- An upright in the front frame of a painted cabinet, between a wide and a narrow column of drawers. Two per cabinet, 1,200 a year.
- Datum: the lower rail's upper face; depths are from the legs' fronts.
- Rails: faces at 0 and 334 mm. Each has two 6 mm bores, 22 mm deep, 20 mm apart front to back, centred 25 mm deep.
- Dividers: one on each side, centred at 167 mm, with two 6 mm bores 13 mm deep on the same centres. The pegs are 40 mm long.
- Partition: 15 mm thick, butts from behind at 48 mm deep; it has 6 mm bores, 22 mm deep, at 67 and 267 mm.
- Room: neighbouring drawer fronts leave 19 mm between their edges.
- Load: up to 1,000 N from the top rail, and 640 N from open drawers through the partition.
- Air: steamy.

Fifteen millimetres of width leaves 2 mm beside each drawer front and matches the partition behind. The depth is 46 mm, from 2 to 48 mm behind the legs' fronts, so the back edge meets the partition.

At this width the two dividers can't have separate blind pegs: each hole would be about 7 mm deep. I bore two 6 mm holes right through instead. One 40 mm peg then passes through the stile and leaves 12.5 mm in each divider.

The ends and the back edge have 6 mm holes, 22 mm deep. In the ends they leave 4.5 mm of wood on each side, where an 8 mm hole would leave 3.5 mm.

Maple, sawn, jig-bored and painted, is ample. At the bored ends, 1,640 N on about 630 mm² is 2.6 MPa.

The part in OpenSCAD (millimetres):

```openscad
// Stile, lying down: x runs along its length and y towards the cabinet's back.
//
// The origin is its middle, 167 mm above the lower rail's upper face and 25 mm behind the legs' fronts.

$fn = 96;

LEG = 50;
REVEAL = 2;
EASE = 1;
STILE = 15;
DIVIDER_H = 18;
BAY_H = 158;
PEG = 6;
DOWEL_HOLE = 22;
FRAME_PITCH = 20;
PARTITION_PITCH = 200;
FRAME_D = LEG - 2 * REVEAL;
STILE_L = 2 * BAY_H + DIVIDER_H;
eps = 0.01;

// Planed stock along x, with eased edges
module stock() {
    rotate([90, 0, 90])
        linear_extrude(height = STILE_L, center = true)
            offset(r = EASE)
                offset(delta = -EASE)
                    square([FRAME_D, STILE], center = true);
}

// Blind hole along z, down from a face at height face
module dowel_hole(face) {
    translate([0, 0, face - DOWEL_HOLE])
        cylinder(d = PEG, h = DOWEL_HOLE + eps);
}

difference() {
    stock();

    // Two dowel holes in each end
    for (end = [-1, 1], y = [-1, 1] * FRAME_PITCH / 2)
        translate([0, y, 0])
            rotate([0, end * 90, 0])
                dowel_hole(STILE_L / 2);

    // Peg holes through the middle
    for (y = [-1, 1] * FRAME_PITCH / 2)
        translate([0, y, 0])
            cylinder(d = PEG, h = STILE + 2 * eps, center = true);

    // Partition peg holes in the edge
    for (x = [-1, 1] * PARTITION_PITCH / 2)
        translate([x, 0, 0])
            rotate([-90, 0, 0])
                dowel_hole(FRAME_D / 2);
}
```
